At the end of a robot's arm an upright Ø40 pin slides through 94 mm and swivels, as the floor rises and falls under a fixed track. This part holds the pin's two plain bushes in the arm. Each bush is 44 mm outside and reaches 24 mm in from one end, under a flange Ø53 and 2 mm thick. The arm's two plates are 88.9 mm apart over their outer faces and can be bored to suit. At peak pull the upper bush bears about 27 kN sideways. Plan for 80 a year; the arm is welded and then zinc-coated for a damp barn.

Both bushes must line up, or the sliding pin will bind, and welding the arm would pull two finished seats out of line. So the sleeve is turned from thick S235 tube with its bore left at 41 mm, welded into both plates, zinc-coated with the arm, and only then bored to the 44 mm drawn here, for the two bushes in one pass. Bored before the zinc bath, the seats would gain about 0.08 mm of zinc a side and end up about 0.16 mm too narrow for the bushes. The bared bore is greased before they go in.

Its length is 88.9 mm, flush with the outer faces of the plates, so the bush flanges sit on its ends. That sets the bushes as far apart as the arm allows, which keeps their load down: 27 kN on 40 x 26 mm is about 26 MPa.

The outside is Ø56, which leaves a 6 mm wall round the 44 mm bore. With a 1 mm chamfer outside, the end faces are Ø54, just wider than the bush flanges. Both ends of the bore have a 1.5 mm chamfer to lead the bushes in. Between them about 41 mm of bore stays free.

The part in OpenSCAD (millimetres):

```openscad
// Arm sleeve.

$fn = 96;

T10 = 9.53;
ARM_WEB_H = 69.85;
ARM_H = ARM_WEB_H + 2 * T10;
SLEEVE_D = 56;
KING_BUSH_D = 44;

r = SLEEVE_D / 2;
bore = KING_BUSH_D / 2;

// Half section of a turned piece about z, from radii and heights.
module turned(points) {
    rotate_extrude()
        polygon(points);
}

turned([
    [bore + 1.5, 0],
    [r - 1, 0],
    [r, 1],
    [r, ARM_H - 1],
    [r - 1, ARM_H],
    [bore + 1.5, ARM_H],
    [bore, ARM_H - 1.5],
    [bore, 1.5]
]);
```
